- Keeps a vertical chilled water pipe from sweating between its two clamps.
- Pipe: copper, 80 mm outside, already brazed into its manifold, so nothing can be threaded over an end.
- Clamps: 168 mm apart. Round the pipe each is a rim only 3 mm thick, in two halves up to 2 mm apart.
- Free radius from the pipe's axis: 80 mm.
- Water at 7 °C; room air up to 27 °C and 60 % relative humidity, which has its dew point at 18.6 °C.
- No load, no movement.
- 600 a year.

Sweating stops when the outer surface stays above 18.6 °C and room air cannot reach the copper. Closed-cell foam does both.

The wall is 12.7 mm. With a conductivity of 0.036 W/m·K and a surface film of 8 W/m²K, the surface is 20 × 0.125 / (0.353 + 0.125) = 5.2 K below the room, at 21.8 °C. A 6 mm wall would put it at about 18.4 °C, with no margin left. The outside is then 105.4 mm, well within the free radius.

The bore is the pipe's 80 mm, so no air gap is left for moisture to collect in. The length is the full 168 mm, so the foam reaches from clamp to clamp. The clamps don't seal its ends, because their rims cover only 3 mm of the 12.7 mm wall and are split. Each end is therefore glued to the copper all round.

It is sawn from extruded foam tube. On assembly it is slit along one side with a knife, opened over the pipe, glued to the copper in a band at each end and glued shut. The seam and the two ends are the places to inspect, because an open one lets damp air in.

The model, in FreeCAD:

```python
"""Riser foam."""

import FreeCAD as App
import Part
from FreeCAD import Vector

RISER = 80
CLAMP_UP = 104
CLAMP_H = 40
FOAM = 12.7
RISER_FOAM = RISER + 2 * FOAM

d = RISER_FOAM
bore = RISER
start = CLAMP_H / 2 - CLAMP_UP
end = CLAMP_UP - CLAMP_H / 2

base = Vector(0, 0, start)
outer = Part.makeCylinder(d / 2, end - start, base)
inner = Part.makeCylinder(bore / 2, end - start, base)

result = outer.cut(inner)
Part.show(result)
```
